Design the front half of a hand-held pipette's housing, 10,000 a year, wiped with ethanol. Measure x across, y up the face from the panel's foot, and depth behind the face. The grip's axis leans 22° from the face and passes 7 mm behind that foot, measured square to the axis. It carries a 1 mm panel and window, a 36 × 15 mm display at y 41.6, four keys around y 15, a fifth at (−13.3, 27.7), and a board at depth 6.2 screwed at (±11.6, 0) and (±9.5, 51.6). A drive frame screws on at (±8.8, −67), depth 33.4, and (±8.8, −84), depth 40.3; its foot pushes up with 50 N, 111 mm below the panel's foot along the grip's axis. The rear half meets it at depth 8 in the head and 11.5 at the panel's foot, and is screwed on at (±9.5, 51.6), (±9.5, −9.9) and (±8.8, −84). Through this seam pass 3 mm contacts (y 34.6), a 10.6 × 8.5 mm plug at the top, the 1.6 mm tether of its socket's cover (x 8.6) and a trigger's sides. Rubber pads, 3.2 mm wide, sit in the upper corners down to depth 5.8. A thumb button, 17.6 mm wide and 9 mm high, travels 6 mm, ending 28.3 mm below the panel's foot along the same axis, with up to 45 N.

The shell has many openings and bosses, and at this volume one injection moulding in PC-ABS makes them all. It is tough and takes a good skin. The general wall is 1.6 mm. The face is 2.4 mm, so the 1 mm recess for the panel still leaves 1.4 mm.

Screw bosses are 4.2 mm across with 1.55 mm pilots for 2 mm tapping screws. They all stand along the mould's pull, so the drive frame's bosses meet it at 68° to its axis and need no slide.

Two ribs inside the grip stand over the frame's foot and take the 50 N, which would otherwise bend the screws. A third rib guides the thumb button. The ends of the button's window are its stops.

A step along the seam takes the rear half's lip. Contacts, plug and trigger pass through notches open to the seam, so they also leave the mould freely. Six flutes, 0.5 mm deep, give the fingers hold.

The model, in build123d:

```python
"""Front shell. x runs across, y up the face from the panel's foot and z out of the face, so a depth is -z.

Names in _Z are heights along the grip's axis, where the panel's foot is at 286; SKIRT_Y is measured from that axis.
UPRIGHT brings what is drawn in that upright frame into the face's."""

import math
from bisect import bisect
from functools import cache
from itertools import accumulate
from build123d import *

TILT = 22
FACE_UP, FACE_OUT = Vector(0, 1, 0).rotate(Axis.X, 90 - TILT), Vector(0, 0, 1).rotate(Axis.X, 90 - TILT)
HEAD = Plane((0, -7, 286), (1, 0, 0), FACE_OUT).location
UPRIGHT = HEAD.inverse()
ROWS = [(-112, 12.4, 39, 53, 73, 2.5, 2.3), (-66, 13.7, 18.5, 34.2, 55.2, 2.7, 2.3), (-36, 14.3, 5.5, 22.1, 43.7, 2.7, 2.4),
        (-24, 14.9, 0.6, 17.8, 39.4, 2.7, 2.6), (-12, 16.4, -3, 14.4, 36, 2.8, 3.1), (0, 18.7, -4.3, 11.5, 34.2, 3, 4),
        (15, 21, -4.3, 9.2, 33.5, 3.2, 5), (35, 22.2, -4.3, 8, 33.5, 3.4, 5.5), (53.5, 22.2, -4.3, 8, 33.5, 3.4, 5.5)]
CROWN_R = 7
CROWN = [(0.43, 0.11, 0.9, 0.97), (0.71, 0.34, 0.7, 0.88), (0.9, 0.7, 0.42, 0.62), (1, 1.4, 0.12, 0.08)]  # rise, inset, share of both depths
TOP, SEAM = ROWS[-1][0] + CROWN_R, ROWS[-1][3]
WALL, FACE_WALL, DRAFT, RIM, LIP, EDGE = 1.6, 2.4, 1.5, 0.85, 1, 1.3
GRIP_Z = 173
GROOVE_Z, GROOVE_PITCH, GROOVES, GROOVE_R, GROOVE_DEPTH = 185, 10.5, 6, 8, 0.5
PAD_AT, PAD_R, PAD_W, PAD_T, PAD_DEPTHS = (14, 52.4), 7.6, 3.2, 5, (3.3, 23)
CONTACT_Y = 34.6
CONTACT_D = 3
TAIL_D = 1.6
USB_W, USB_H, USB_DEPTH = 11.6, 8.8, 8.5  # room for a micro USB B plug's overmould of 10.6 x 8.5
TETHER_X, TETHER_D = 8.6, 1.6
PANEL_T = 1
PANEL_TOP = 55.5
DISPLAY_Y = 41.6
APERTURE = (31.4, 13)  # leaves the window a land to be bonded on
KEYS_Y = 15
KEY_SHAPES = {"arrow": (11.2, 7.7), "side": (15.2, 6.6), "power": (5.2, 0)}  # chord and height of a D, or a diameter
KEYS = {"up": ("arrow", 0, KEYS_Y + 4.6, 0), "down": ("arrow", 0, KEYS_Y - 4.6, 180), "back": ("side", -10.7, KEYS_Y, 90),
        "enter": ("side", 10.7, KEYS_Y, -90), "power": ("power", -13.3, 27.7, 0)}
BOARD_T, BOARD_BACK = 1, SEAM - TAIL_D / 2
BOARD_FRONT = BOARD_BACK - BOARD_T
EAR_AT = (-0.3, 12.3)
EAR_R = 4.1
TRIGGER_Y0 = -5.3
TRIGGER_Y1 = 12
TRIGGER_GAP = 0.25
TRIGGER_ROOM = 0.6
PILOT = 1.55
BOSS_D = 4.2
pair = lambda x, y: [(-x, y), (x, y)]
TOP_SCREWS, BOARD_SCREWS, NECK_SCREWS = pair(9.5, 51.6), pair(11.6, 0), pair(9.5, -9.9)
GRIP_SCREWS, CHASSIS_SCREWS, TAB_T = pair(8.8, -84), pair(8.8, -67), 2.4  # both pairs clamp tabs of the drive frame on bosses of the front shell
tab_depth = lambda places: (HEAD.position.Y + places[0][1] * FACE_UP.Y) / FACE_OUT.Y  # where these screws pass the grip's axis
FOOT_T = 2
SLOT_W = 18
SILL_Z = 257.7
BUTTON_Z = 258.5
BUTTON_H = 14.2
SKIRT_Y = -13.3


def profile(*points):
    """Half a section through a round piece, from (diameter, z)."""
    return Face(Wire.make_polygon([(d / 2, 0, z) for d, z in points]))


def posts(places, d, start, end, draft=0.7):
    """Round bosses or pins along the pull, d across at the depth start and growing toward end."""
    far = d + 2 * abs(end - start) * math.tan(math.radians(draft))
    post = Solid.revolve(profile((0, -start), (d, -start), (far, -end), (0, -end)), 360, Axis.Z)
    return [Pos(*at) * post for at in places]


def drawn(outline, start, end, draft=1):
    """A flat outline carried from one depth to another, shrinking by the draft."""
    face = Pos(0, 0, -start) * outline.face()
    return Solid.extrude_taper(face if (face.normal_at().Z > 0) == (end < start) else -face, Vector(0, 0, start - end), draft)


def rounded(w, h, r, at=(0, 0)):
    with BuildSketch() as outline, Locations(at):
        RectangleRounded(w, h, r)
    return outline.sketch


def even(rows, count=44):
    """Rows at steps that shorten toward the last, on curves through the given ones that never overshoot them."""
    steps = [math.hypot(b[0] - a[0], b[1] - a[1], (b[4] - a[4]) / 2) for a, b in zip(rows, rows[1:])]
    rates = [[(v - u) / h for u, v in zip(a, b)] for a, b, h in zip(rows, rows[1:], steps)]
    slopes = [rates[0], *([2 * p * q / (p + q) if p * q > 0 else 0 for p, q in zip(a, b)] for a, b in zip(rates, rates[1:])), rates[-1]]
    run = [0, *accumulate(steps)]
    for i in range(count):
        s = run[-1] * (1 - (1 - i / (count - 1)) ** 1.2)
        k = min(bisect(run, s), len(steps)) - 1
        t, h = (s - run[k]) / steps[k], steps[k]
        yield [(1 + 2 * t) * (1 - t) ** 2 * a + t * (1 - t) ** 2 * h * p + t * t * (3 - 2 * t) * b + t * t * (t - 1) * h * q
               for a, b, p, q in zip(rows[k], rows[k + 1], slopes[k], slopes[k + 1])]


def laid(inset):
    """The housing's rows, so far inside its skin, closed by the crown."""
    rows, radius = [], CROWN_R - inset
    for before, (y, half, front, seam, back, *full), after in zip([ROWS[0], *ROWS], ROWS, [*ROWS[1:], ROWS[-1]]):
        across = lambda i: inset * math.hypot(1, (after[i] - before[i]) / (after[0] - before[0]))
        rows.append((y, half - across(1), front + across(2), seam, back - across(4), *full))
    y, half, front, seam, back, *full = rows[-1]
    return list(even(rows + [(y + radius * rise, half - radius * side, seam + (front - seam) * f, seam, seam + (back - seam) * b, *full)
                             for rise, side, f, b in CROWN]))


def arch(y, half, foot, crest, n, face, spans):
    """Half a section: a superellipse from the depth foot to crest, which leans in by the draft and is flattened at the depth face."""
    lean = math.tan(math.radians(DRAFT)) * abs(foot - crest)
    blend = lambda d: max(d, 0) if abs(d) > EDGE else (d + EDGE) ** 2 / (4 * EDGE)
    turns = [k * math.pi / 400 for k in range(401)]
    rise = [0, *(math.sin(t) ** (2 / n) for t in turns[1:-1]), 0]
    fine = [Vector((half - lean * r) * math.copysign(abs(math.cos(t)) ** (2 / n), math.cos(t)), y, -face - blend(foot + (crest - foot) * r - face))
            for t, r in zip(turns, rise)]
    run = [0, *accumulate((b - a).length for a, b in zip(fine, fine[1:]))]
    spots = [(bisect(run, s := run[-1] * k / spans) - 1, s) for k in range(1, spans)]
    points = [fine[0], *(fine[i] + (fine[i + 1] - fine[i]) * ((s - run[i]) / (run[i + 1] - run[i])) for i, s in spots), fine[-1]]
    ways = [Vector(-lean, 0, way * (foot - crest)).normalized() * (run[-1] / spans) for way in (1, -1)]
    return Wire([Edge.make_spline(points, ways, parameters=list(range(spans + 1)), scale=False), Edge.make_line(fine[-1], fine[0])])


@cache
def form(side, inset=0, past=0):
    """The front (1) or rear (-1) half of the housing's body, inset from its skin and reaching past the seam."""
    return Solid.make_loft([arch(y, half, seam + past, front, n_front, inset * FACE_WALL / WALL, 28) if side > 0 else arch(y, half, seam - past, back, n_back, -9, 16)
                            for y, half, front, seam, back, n_front, n_back in laid(inset)])


def lap(inset, high):
    """The step along the seam by which the rear shell enters the front one."""
    return Solid.make_loft([Wire.make_polygon([(half, y, -seam - 0.6), (half - 0.06, y, high - seam), (0.06 - half, y, high - seam), (-half, y, -seam - 0.6)])
                            for y, half, _, seam, *_ in laid(inset)])


def below_grip():
    return UPRIGHT * Solid.make_box(200, 300, 100, Plane((-100, -150, GRIP_Z - 100)))


def girth(half, z):
    """The curve in which a level cuts one half of the grip."""
    return (HEAD * half & Pos(0, 0, z) * Face.make_rect(80, 80)).edges().sort_by(SortBy.LENGTH)[-1]


def grip_grooves():
    """Shallow flutes across the front of the grip, which run out toward the seam."""
    for k in range(GROOVES):
        edge = girth(form(1), GROOVE_Z + k * GROOVE_PITCH)
        spots = [(edge @ (i / 16), (edge % (i / 16)).cross(Vector(0, 0, 1)), 1 - 2 * (i / 8 - 1) ** 6) for i in range(17)]
        path = Edge.make_spline([p + out * math.copysign(GROOVE_R - GROOVE_DEPTH * share, out.dot(p)) for p, out, share in spots])
        yield UPRIGHT * Solid.sweep(Face(Wire.make_circle(GROOVE_R, Plane(path @ 0, (0, 0, 1), path % 0))), Wire(path))


def panel_outline(grow=0):
    with BuildSketch() as outline:
        with BuildLine():
            ThreePointArc((-14.5, 3.2), (0, -0.6), (14.5, 3.2))
            ThreePointArc((14.5, 3.2), (17.9, 29), (18.6, PANEL_TOP))
            Line((18.6, PANEL_TOP), (-18.6, PANEL_TOP))
            ThreePointArc((-18.6, PANEL_TOP), (-17.9, 29), (-14.5, 3.2))
        make_face()
        fillet(outline.vertices(), 3.2)
        if grow:
            offset(amount=grow)
    return outline.sketch


def key_outline(kind, grow=0):
    chord, high = KEY_SHAPES[kind]
    with BuildSketch() as outline:
        if high:
            with BuildLine():
                bow = ThreePointArc((chord / 2, -high / 2), (0, high / 2), (-chord / 2, -high / 2))
                Line(bow @ 1, bow @ 0)
            make_face()
            fillet(outline.vertices(), 1.5)
        else:
            Circle(chord / 2)
        if grow:
            offset(amount=grow)
    return outline.sketch


KEY_PLACES = {name: Location((x, y), turn) for name, (_, x, y, turn) in KEYS.items()}


def key_holes():
    return [KEY_PLACES[name] * drawn(key_outline(kind), FACE_WALL + 0.5, -1, -1) for name, (kind, *_) in KEYS.items()]


def pad_outline(width):
    with BuildSketch() as outline:
        SlotArc(Edge.make_circle(PAD_R, start_angle=-8, end_angle=98), width)
    return outline.sketch


PAD_PLACES = [Location(PAD_AT), Location((-PAD_AT[0], PAD_AT[1]), 90)]


def pad_seats(width, start, end):
    return [place * drawn(pad_outline(width), start, end, -1) for place in PAD_PLACES]


def trigger_blank(gap=0, travel=0):
    """The trigger's side view, right across the neck: a round ear, and a wing that widens to the back."""
    (y, depth), r = EAR_AT, EAR_R + gap
    top, foot, ear = TRIGGER_Y1 + gap, TRIGGER_Y0 - gap, travel - depth
    with BuildPart() as blank:
        with BuildSketch(Plane.YZ) as side:
            with BuildLine():
                ThreePointArc((y - r, ear), (y, ear + r), (y + r, ear))
                Polyline((y + r, ear), (y + r + 0.1, ear - 4.4), (top - 3.2, ear - 9), (top - 0.3, ear - 15), (top, -45), (foot, -45),
                         (foot + 0.4, ear - 8), (y - r - 0.1, ear - 3), (y - r, ear))
            make_face()
            fillet(side.vertices().filter_by_position(Axis.Y, -40, ear - 1), 3)
        extrude(amount=30, both=True)
    return blank.part


def seam_notches():
    """What both shells leave open at the seam: for the contacts, the socket and its cover's tether."""
    contacts = Solid.make_cylinder(CONTACT_D / 2 + 0.05, 60, Plane((-30, CONTACT_Y, -SEAM), z_dir=(1, 0, 0)))
    w, front, back = USB_W / 2, USB_H / 2 - USB_DEPTH, -USB_H / 2 - USB_DEPTH
    mouth = [(w, front), (w + 0.1, -SEAM), (w, back), (-w, back), (-w - 0.1, -SEAM), (-w, front)]
    tether = Solid.make_cylinder(TETHER_D / 2 + 0.05, 4, Plane((TETHER_X, TOP - 3, -SEAM), z_dir=(0, 1, 0)))
    return [contacts, tether, Solid.extrude(Face(Wire.make_polygon([(x, TOP - 3.5, z) for x, z in mouth])), (0, 8, 0))]


def gusset(x, root, edge):
    """A rib on the grip's wall; root and edge are (y, lowest z, highest z)."""
    ends = [Wire.make_polygon([(x - t, y, z0), (x + t, y, z0), (x + t, y, z1), (x - t, y, z1)]) for (y, z0, z1), t in ((root, 0.8), (edge, 0.65))]
    return UPRIGHT * Solid.make_loft(ends, ruled=True)


def front_openings():
    lintel = lambda y: BUTTON_Z + BUTTON_H + (-9.2 - y) * math.tan(math.radians(TILT + 1))
    ends = [Plane.XZ.offset(-y) * rounded(SLOT_W + wider, lintel(y) - SILL_Z, 1.2, (0, (lintel(y) + SILL_Z) / 2)).wire() for y, wider in ((-7, -0.1), (-20, 0.4))]
    return [drawn(panel_outline(0.1), PANEL_T, -1, -2), drawn(rounded(*APERTURE, 0.8, (0, DISPLAY_Y)), FACE_WALL + 0.5, 0, -2), *key_holes(),
            UPRIGHT * Solid.make_loft(ends, ruled=True), *pad_seats(PAD_W + 0.1, PAD_DEPTHS[0] + PAD_T / 2, -1)]


with BuildPart() as room:
    add(form(1, WALL, 1.6))
    add(pad_seats(PAD_W + 2.6, SEAM + 3, 0), mode=Mode.SUBTRACT)
    add(posts(TOP_SCREWS + BOARD_SCREWS + NECK_SCREWS, BOSS_D, BOARD_FRONT, 0, 1), mode=Mode.SUBTRACT)
    for places in (GRIP_SCREWS, CHASSIS_SCREWS):
        add(posts(places, BOSS_D, tab_depth(places) - TAB_T / 2, tab_depth(places) - 20), mode=Mode.SUBTRACT)
    for x in (-4, 4):  # shoulders over the drive frame's drafted foot take its push of 50 N
        add(gusset(x, (-14, GRIP_Z + FOOT_T - 0.14, GRIP_Z + 12), (-8.3, GRIP_Z + FOOT_T - 0.08, GRIP_Z + 4)), mode=Mode.SUBTRACT)
    add(gusset(0, (-15, SILL_Z - 12, SILL_Z - 0.1), (SKIRT_Y + 0.05, SILL_Z - 11, SILL_Z - 0.9)), mode=Mode.SUBTRACT)  # guides the ejector button under the thumb
with BuildPart() as shell:
    add(form(1))
    add(list(grip_grooves()), mode=Mode.SUBTRACT)
    add(lap(RIM, LIP + 0.15), mode=Mode.SUBTRACT)
    add(room.part, mode=Mode.SUBTRACT)
    add(front_openings(), mode=Mode.SUBTRACT)
    add([*seam_notches(), trigger_blank(TRIGGER_GAP, TRIGGER_ROOM), below_grip()], mode=Mode.SUBTRACT)
    add(posts(TOP_SCREWS + BOARD_SCREWS + NECK_SCREWS, PILOT, 1.7, SEAM), mode=Mode.SUBTRACT)
    for places in (GRIP_SCREWS, CHASSIS_SCREWS):
        add(posts(places, PILOT, tab_depth(places) - 8, tab_depth(places)), mode=Mode.SUBTRACT)

result = shell.part
```
